- Two of these close the magnetic path of a small flyback supply transformer; 60,000 a year.
- Datum: centre of the coil former, on its axis; mm.
- The former follows ETD 29 of IEC 63093-6: bore 10, length 21.1, end flanges 21.7 across. One piece enters from each end.
- The pair rests on the former's rails, 4.75 below the axis.
- The primary has 60 turns. With it, the pair must give 0.35 to 0.5 mH.
- The transformer stores energy in each switching cycle, so the pair must not saturate easily.
- Stray field outside the coil should stay small, as sensitive circuits are near.
- The two pieces are glued together.

High-frequency flux rules out solid metal, so the material is manganese-zinc ferrite, pressed along the legs and fired. The former fixes the family: 29.8 wide, 15.8 long and 9.5 thick.

A round middle leg of 9.45 leaves about 0.27 mm all round in the bore. The 22.7 window clears the flanges by 0.5. Two windows 11 deep make 22 for a 21.1 former, so the outer legs meet before the former is pinched.

Energy is stored in an air gap. Each middle leg is ground 0.5 mm short, which gives 1 mm in the middle of the coil. Spacers under the outer legs would put gaps outside the coil, where they stray. Counting the leg as 1.5 mm wider for the field's spread, L = µ0 × 60² × 94 mm²/1 mm = 0.43 mH; measure it on the first pairs. The outer legs are ground flat, so no unplanned gap adds to this one.

The model, in build123d:

```python
"""Transformer core. The outer legs of the two cores meet on z = 0; stock is what the grinder takes."""

from build123d import *

ETD = (29.8, 15.8)
ETD_LEG = 9.5
ETD_WINDOW = (22.7, 11)
ETD_GAP = 1


def rounded(w, h, r, at=(0, 0)):
    with BuildSketch() as s:
        with Locations(at):
            RectangleRounded(w, h, r) if r else Rectangle(w, h)
    return s.sketch


def slab(sketch, plane, start, end):
    with BuildPart() as p:
        with BuildSketch(plane.offset(start)):
            add(sketch)
        extrude(amount=end - start, dir=plane.z_dir)
    return p.part


def discs(points, d):
    with BuildSketch() as s:
        with Locations(*points):
            Circle(d / 2)
    return s.sketch


stock = 0

(w, length), (window, leg) = ETD, ETD_WINDOW
with BuildPart() as p:
    add(slab(rounded(w, ETD_LEG, 0.5), Plane.XY, -length, stock))
    add(slab(discs([(0, 0)], window), Plane.XY, -leg, stock), mode=Mode.SUBTRACT)
    add(slab(discs([(0, 0)], ETD_LEG - 0.05), Plane.XY, -leg, stock - ETD_GAP / 2))

result = p.part
```
